A pluggable module gives off 19 W through its flat top, and this piece, one on each of 50,000 cards a year, must take that heat into two flat heat pipes while pressing with 10 to 36 N. From the port's mouth (x), its middle (y) and its floor's underside (z): the module slides in with its top at 9.75, under a cage roof 0.25 thick, 23.38 wide and topping out at 10.3, with a window from x 19.5 to 54, 19.6 wide. The pipes, each 6.9 x 1.7, run along x at y +-4 with undersides at 10.35 when no module is in, and the ceiling is at 12.8. Shoulder screws 3 across stand at x 37.5, y +-16.4, with 5 mm heads whose undersides are at 10.3, over springs 4.8 across, 9 long when free, of 3.9 N/mm; their standoffs end at 1.3, and a duct wall stands at y 19.4.

The shape is a saddle: it rests on the cage's roof, and a pedestal 18.8 wide hangs through the window with 0.4 of play. I extrude it in 6063, saw it, mill it from below in one set-up and nickel it so that the pipes solder in.

The pedestal's face is at 9.45, so the module lifts it 0.3. A 20 degree ramp at the front rises to 10.10, above any nose that fits under the roof. Only 0.9 of metal separates module and pipes.

Legs 1.2 thick lead down to two wings with their tops at 4.4. There the springs are 5.9 long, and 3.4 of squeeze with a module in gives 2 x 3.4 x 3.9 = 26.5 N. The wings sit at the middle of the pedestal's flat, so it presses evenly. Their 3.4 holes let the sink float 0.2 on the shoulders, and the legs are cut back to the wings' 8 mm length to let air by.

The part in CadQuery (millimetres):

```python
"""Riding sink."""

from math import radians, tan
import cadquery as cq

PORT_Z = 0.7
PORT_H = 9.8
CAGE_T = 0.25
CAGE_H = PORT_H + 2 * CAGE_T
WINDOW_X = (19.5, 54)
WINDOW_W = 19.6
CHIP_H = 2.4
CHIP_FILM_T = 0.2
BASE_T = 2.5
BASE_HOLE = 3.4
BASE_Z = CHIP_H + CHIP_FILM_T
COIL_Z = BASE_Z + BASE_T
RIDER_PLAY, RIDER_W, RIDER_LEG, RIDER_SKIRT_Z = 0.4, 27, 1.2, 9.1
RIDER_X = (WINDOW_X[0] + RIDER_PLAY, WINDOW_X[1] - RIDER_PLAY)
WING_X, WING_Y, WING_L, WING_SPAN, WING_T = 37.5, 16.4, 8, 38, 2  # in the middle of the pedestal's flat
PLUGGED_LIFT, RAMP, RAMP_H = 0.3, 20, 0.65  # by a module of 9.5
PEDESTAL_Z = CAGE_T + 9.5 - PLUGGED_LIFT
PIPE_W = 6.9
PIPE_T = 1.7
PIPE_Y = 4
PIPE_PLAY = 0.1
PIPE_Z = PORT_Z + CAGE_H + 0.05
PIPE_TOP = PIPE_Z + PIPE_T


def block(xs, ys, zs):
    """A box between two x, two y and two z."""
    size = [abs(b - a) for a, b in (xs, ys, zs)]
    return cq.Workplane("XY").box(*size, centered=False).translate((min(xs), min(ys), min(zs)))


def about(middle, width):
    return middle - width / 2, middle + width / 2


def pipe_groove(y, floor):
    groove = block(RIDER_X, about(y, PIPE_W + PIPE_PLAY), (floor, floor + 3 * PIPE_T))
    return groove.edges("|X").fillet(PIPE_T / 2 - 0.1)


toe, heel = RIDER_X
seat, leg = COIL_Z - PORT_Z, RIDER_W / 2 - RIDER_LEG
sink = (
    block(RIDER_X, about(0, RIDER_W), (seat, PIPE_TOP - PORT_Z))
    .union(block(RIDER_X, about(0, WING_SPAN), (seat - WING_T, seat)))
    .cut(block(RIDER_X, (-leg, leg), (0, CAGE_H)))
    .union(block(RIDER_X, about(0, WINDOW_W - 2 * RIDER_PLAY), (PEDESTAL_Z, CAGE_H)))
)
for s in (-1, 1):
    sink = sink.cut(pipe_groove(s * PIPE_Y, PIPE_Z - PORT_Z))

ramp = (
    cq.Workplane("XZ")
    .polyline([(toe, PEDESTAL_Z), (toe + RAMP_H / tan(radians(RAMP)), PEDESTAL_Z), (toe, PEDESTAL_Z + RAMP_H)])
    .close()
    .extrude(WINDOW_W / 2, both=True)
)
sink = sink.cut(ramp)

# legs and wings are cut back to the springs
for xs in zip(RIDER_X, about(WING_X, WING_L)):
    sink = sink.cut(block(xs, about(0, 2 * WING_SPAN), (0, RIDER_SKIRT_Z)))

holes = (
    cq.Workplane("XY")
    .pushPoints([(WING_X, -WING_Y), (WING_X, WING_Y)])
    .circle(BASE_HOLE / 2)
    .extrude(COIL_Z)
)
sink = sink.cut(holes)

result = sink
```
